Between two nut openings of a server heatsink stand fins that each pass about 3.5 W from four 6 mm heat pipes to air moving along x. With x from the middle and z from the top of the base to which they are soldered, the pipes run at (±6, 24.5) and (±18, 46.5) and are pushed in from behind through the finished stack, whose pitch is 1.6 mm and which must hold together before soldering and be closed on top. On each side a wire handle is fitted from above after the fins, its inner edge at x = ±25.35, and in use swings in as far as x = ±22 below z = 18, a screwdriver comes down at x = ±34.5 and needs everything beyond ±28 clear, the height is limited to 57.5 mm, and the yearly need is 240,000.

The two obstacles beside this fin act at different heights, so its outline is stepped. Up to 20 mm it is 38 mm wide, which leaves 3 mm between its edge and the handle at full swing. From there it widens, and above 29 mm it is 50 mm wide. The screwdriver has 3 mm to spare there, but the handle only 0.35 mm as it comes down, so the fin can't be made wider. A straight fin 50 mm wide would be hit by the handle.

It is stamped in a progressive die from nickel-plated aluminium 1050-H14, 0.3 mm thick, and is 57.5 mm high. Four collars, 0.75 mm high, face forward to meet the pipes with their flared side, and their 6.1 mm bores leave a gap for solder. Keyholes above them admit a needle with paste.

Folded edges set the pitch, close the roof and form a foot to solder. Two locks at the roof and two at the foot, each a loop round the next fin's tongue, keep the stack in one piece.

The model, in FreeCAD:

```python
"""Centre fin."""

import FreeCAD as App
import Part
from FreeCAD import Vector
from math import sqrt

HEIGHT = 64
BORE = 6.1
LOW_X = 6
MID_X = 18
LOW_Z = 31
HIGH_Z = 53
BASE_T = 6.5
FIN_T = 0.3
FIN_PITCH = 1.6
FIN_BEND = 0.3
FIN_H, FOLD = HEIGHT - BASE_T, FIN_BEND + FIN_T
FLANGE = FIN_PITCH + FOLD - sqrt(FOLD ** 2 - FIN_BEND ** 2)  # it butts on the next fin's fold
CENTRE_TOP, CENTRE_FOOT, WAIST = 25, 19, (20, 29)
PASTE_D, PASTE_UP = 2, 4.85  # keyhole in every fin: a needle lays solder paste on the pipe
COLLAR_H = 0.75
TIE_W, TIE_CUT = 14, 0.2  # the cut that frees a fin from its strip leaves a band along each air face
FOOT_TRACK_X = 12
TRACK_W, TRACK_SINK, TRACK_RELIEF = 4, 0.5, 0.3
STRAP_W, LOOP_W, LOOP_L = 3.2, 2, 2.65
TONGUE_W, EYE_W, EYE_L, WINDOW_W, WINDOW_L = 0.9, 1.1, 2.25, 2.2, 1.1

Y_AXIS = Vector(0, 1, 0)


def both(*places):
    """Each (x, z) and its mirror image."""
    return [(s * x, z) for x, z in places for s in (-1, 1)]


def block(width, length, height):
    """A box centred on x, with its front and its underside at the origin."""
    return Part.makeBox(width, length, height, Vector(-width / 2, 0, 0))


def fold(x0, x1, reach):
    """A fin's edge, folded toward the next fin."""
    outer, inner = FOLD - FOLD * sqrt(0.5), FOLD - FIN_BEND * sqrt(0.5)
    start, end = Vector(x0, 0, FOLD), Vector(x0, FIN_T, FOLD)
    flange = [
        Vector(x0, FOLD, 0),
        Vector(x0, reach, 0),
        Vector(x0, reach, FIN_T),
        Vector(x0, FOLD, FIN_T),
    ]
    edges = [Part.Arc(start, Vector(x0, outer, outer), flange[0]).toShape()]
    edges += Part.makePolygon(flange).Edges
    edges.append(Part.Arc(flange[-1], Vector(x0, inner, inner), end).toShape())
    edges.append(Part.LineSegment(end, start).toShape())
    return Part.Face(Part.Wire(edges)).extrude(Vector(x1 - x0, 0, 0))


def closed_lock():
    opening = (
        block(WINDOW_W, WINDOW_L, FOLD)
        .fuse(block(EYE_W, EYE_L, FOLD))
        .cut(block(TONGUE_W, FOLD, FOLD))
    )
    return (
        fold(-STRAP_W / 2, STRAP_W / 2, FLANGE)
        .fuse(fold(-LOOP_W / 2, LOOP_W / 2, LOOP_L))
        .fuse(block(STRAP_W, FIN_T, TRACK_RELIEF).translated(Vector(0, 0, FOLD)))
        .cut(opening)
        .removeSplitter()
    )


side = [(CENTRE_FOOT, FOLD), (CENTRE_FOOT, WAIST[0]), (CENTRE_TOP, WAIST[1]), (CENTRE_TOP, FIN_H - FOLD)]
pipes = both((LOW_X, LOW_Z - BASE_T), (MID_X, HIGH_Z - BASE_T))
tie = (WAIST[1] + FIN_H) / 2

# plate, with its foot and roof folded
outline = [Vector(x, 0, z) for x, z in side + [(-x, z) for x, z in reversed(side)]]
plate = Part.Face(Part.makePolygon(outline + outline[:1])).extrude(Vector(0, FIN_T, 0))
for x, z in both((CENTRE_TOP, tie)):
    plate = plate.cut(
        block(2 * TIE_CUT, 2 * FIN_PITCH, TIE_W).translated(Vector(x, -FIN_PITCH, z - TIE_W / 2))
    )
foot = fold(-CENTRE_FOOT, CENTRE_FOOT, FLANGE)
roof = (
    fold(-CENTRE_TOP, CENTRE_TOP, FLANGE)
    .rotated(Vector(0, 0, 0), Y_AXIS, 180)
    .translated(Vector(0, 0, FIN_H))
)
fin = plate.fuse(foot).fuse(roof).removeSplitter()

# locks, each in its gap
track_h = FOLD + TRACK_SINK + TRACK_RELIEF
for x, z in both((FOOT_TRACK_X, 0), (MID_X, FIN_H)):
    fin = fin.cut(block(TRACK_W, 2 * LOOP_L, 2 * track_h).translated(Vector(x, -LOOP_L, z - track_h)))
foot_lock = closed_lock()
roof_lock = foot_lock.rotated(Vector(0, 0, 0), Y_AXIS, 180)
for s in (-1, 1):
    fin = fin.fuse(foot_lock.translated(Vector(s * FOOT_TRACK_X, 0, TRACK_SINK)))
    fin = fin.fuse(roof_lock.translated(Vector(s * MID_X, 0, FIN_H - TRACK_SINK)))

# collars: each points the way its pipe is pushed in, so that the pipe meets the flared mouth
for x, z in pipes:
    fin = fin.fuse(
        Part.makeCylinder(BORE / 2 + FIN_T, FIN_T + COLLAR_H, Vector(x, -COLLAR_H, z), Y_AXIS)
    )
fin = fin.removeSplitter()
for x, z in pipes:
    fin = fin.cut(Part.makeCylinder(BORE / 2, 2 * FIN_PITCH, Vector(x, -FIN_PITCH, z), Y_AXIS))
    fin = fin.cut(Part.makeCone(BORE / 2, BORE / 2 + FIN_T, FIN_T, Vector(x, 0, z), Y_AXIS))

# keyholes
for x, z in pipes:
    slot = block(PASTE_D, 2 * FIN_PITCH, PASTE_UP).translated(Vector(x, -FIN_PITCH, z))
    end = Part.makeCylinder(PASTE_D / 2, 2 * FIN_PITCH, Vector(x, -FIN_PITCH, z + PASTE_UP), Y_AXIS)
    fin = fin.cut(slot.fuse(end))

result = fin.removeSplitter()
Part.show(result)
```
